Job: the leading one of two wiper blades on a washing head. Water lies in front of it. It must let that water into the space between the blades, where a pump draws it off, even when the head moves down an upright wall, so that the water has to rise into it.

Datum: the head's middle for x, the glass for z. The blade sits against the front face of a hollow bar that runs from x = −497 to 497 and from z = 12 to 32. A stiff strip of the same height lies outside it. Six M4 screws pass through at z = 22, from x = −425 to 425, every 170. The rear blade is 15 behind and closes on the glass over its full length. Rubber end pieces, bonded to both blades, close the space between them at x = ±494.

The bar sucks through small holes at x = −480 to 480, every 64. The pump moves 55 l/min of air, with up to 0.4 l/min of water. The blade wears and is replaced on site. 400 a year, plus spares.

The air that the pump draws has to carry the water in, so the openings must be small enough to keep it fast. I cut sixteen notches into the lower edge, 2 wide and 2 high, one in front of each suction hole. Together they open 16 × 4 = 64 mm², and 55 l/min through that is about 14 m/s. Whether it lifts all the water on an upright wall is to be tested.

The blade is EPDM sheet, 2 thick, which stands water, cleaning agent and sun. It is 1,000 long and 32 high: 20 lies between bar and strip, and a lip of 12 hangs free to bend on the glass. Six holes of 4.5 take the screws.

Laser cutting from sheet makes outline, holes and notches in one go. The notches' upper corners have a radius of 0.5, so a tear is less likely to start there.

CAD program (build123d, mm):

```python
"""Notched squeegee. The leading blade; the pump draws air through its notches at 14 m/s, which is meant to carry the water in, upward too.
Drawn flat: x runs along the head, y is the height from the screws' line, 22 above the glass, and z goes through the thickness."""

import math
from build123d import *

HEAD_L = 1000
BAR_H = 20
BLADE_T = 2
SUCTION_BAR = (497, -45.5, 22, -300)  # half length, y, z, x of its port
BLADE_SCREWS = range(-425, 426, 170)
DRAINS = range(-480, 481, 64)


def rounded(corners, grow=0.0, shifts=None):
    """Face of a counter-clockwise polygon of (x, y, corner radius), grown outward; shifts moves each side by its own amount."""
    count, arcs = len(corners), []
    shifts = shifts or [grow] * count
    for i, (x, y, *radius) in enumerate(corners):
        p = Vector(x, y)
        a, b = (p - Vector(*corners[i - 1][:2])).normalized(), (Vector(*corners[(i + 1) % count][:2]) - p).normalized()
        turn = math.atan2(a.cross(b).Z, a.dot(b))
        p += (a * shifts[i] - b * shifts[i - 1]) / math.sin(turn)
        r = max(radius[0] + math.copysign(1, turn) * grow, 0) if radius and radius[0] else 0
        leg = r * math.tan(abs(turn) / 2)
        arcs.append((p - a * leg, p + (b - a).normalized() * r * (1 / math.cos(turn / 2) - 1), p + b * leg))
    edges = []
    for (start, middle, end), (onward, _, _) in zip(arcs, arcs[1:] + arcs[:1]):
        if (end - start).length > 1e-6:
            edges.append(Edge.make_three_point_arc(start, middle, end))
        if (onward - end).length > 1e-6:
            edges.append(Edge.make_line(end, onward))
    return Face(Wire(edges))


def oblong(x0, x1, y0, y1, r=0):
    return [(x0, y0, r), (x1, y0, r), (x1, y1, r), (x0, y1, r)]


def pad(corners, z0, z1, plane=Plane.XY, mode=Mode.ADD):
    """Feature: the outline extruded from z0 to z1."""
    extrude(plane.offset(z0) * rounded(corners), z1 - z0, plane.z_dir, mode=mode)


def cut(corners, z0, z1, plane=Plane.XY):
    pad(corners, z0, z1, plane, Mode.SUBTRACT)


def boss(d, z0, z1, points=((0, 0),), plane=Plane.XY, mode=Mode.ADD):
    """Feature: round bosses from z0 to z1."""
    with Locations([plane * Pos(x, y, (z0 + z1) / 2) for x, y in points]):
        Cylinder(d / 2, z1 - z0, mode=mode)


def holes(d, z0, z1, points=((0, 0),), plane=Plane.XY):
    boss(d, z0, z1, points, plane, Mode.SUBTRACT)


def centred(width, length, r=0, x=0, y=0):
    return oblong(x - width / 2, x + width / 2, y - length / 2, y + length / 2, r)


def make_squeegee():
    with BuildPart() as blade:
        pad(oblong(-HEAD_L / 2, HEAD_L / 2, -SUCTION_BAR[2], BAR_H / 2), -BLADE_T / 2, BLADE_T / 2)
        holes(4.5, -BLADE_T, BLADE_T, [(x, 0) for x in BLADE_SCREWS])
    return blade.part


with BuildPart() as blade:
    add(make_squeegee())
    for x in DRAINS:
        cut(centred(2, 4, 0.5, x, -SUCTION_BAR[2]), -BLADE_T, BLADE_T)

result = blade.part
```
